We're building the pump's impellers from sheet, and this is the disc that covers the front of the blades and forms the inlet neck. Take the blades' front edges as the datum, on the shaft axis. Six blades, 0.8 mm thick, run from 19 to 42 mm radius and are joined to the disc; the disc behind them is 86 mm across. The neck runs in a floating ring of 34 mm bore, found between 3.0 and 4.8 mm ahead of the datum, with 0.2 to 0.6 mm of play on the diameter. A fixed wall with a 35.6 mm hole comes within 2.2 mm of the datum. Each impeller passes 3.3 m³/h of cold drinking water round a 16 mm hub and turns at up to 4,000 rpm. There are three in a pump, so 60,000 a year.

One pressing in 0.8 mm 304 sheet makes both disc and neck, and it can be laser welded to the blades. The thin sheet leaves 1.4 mm between the disc and the fixed wall, and about 1 mm at the edge of the wall's hole.

The neck is 33.6 mm outside, which gives 0.4 mm of play in the ring. It is straight from 2.4 to 5.3 mm ahead of the blades, so the ring stays on a true cylinder wherever it floats. Inside it is 32 mm, and round the hub the water enters at 917 cm³/s / 6.03 cm² = 1.5 m/s.

The bend between neck and disc has an inner radius of 1.6 mm, two thicknesses, so the sheet can be formed. The disc's rear face is flat from 18.4 mm radius outward, just inside the blades' start, so they are welded to flat sheet over their whole length. Spinning adds only 7,900 x 18² = 2.6 MPa.

CAD program (build123d, mm):

```python
"""Impeller front shroud. z = 0 is the disc's front face, and the neck points to -z; the blades' front edges are at z = 0.8."""

from build123d import *

CUP_T = 0.8
CUP_BEND = 1.6
IMPELLER_D = 86
EYE_D = 32
EYE_L = 4.5


def drawn(path, thickness, radii):
    """A round pressing: the (radius, z) corners of its middle line, and the inner radius of each bend."""
    with BuildPart() as part:
        with BuildSketch(Plane.XZ):
            with BuildLine():
                FilletPolyline(path, radius=[r + thickness / 2 for r in radii])
            trace(line_width=thickness)
        revolve(axis=Axis.Z)
    return part.part


FRONT_SHROUD = [(EYE_D / 2 + CUP_T / 2, -EYE_L), (EYE_D / 2 + CUP_T / 2, CUP_T / 2), (IMPELLER_D / 2, CUP_T / 2)], CUP_T, [CUP_BEND]

result = drawn(*FRONT_SHROUD)
```
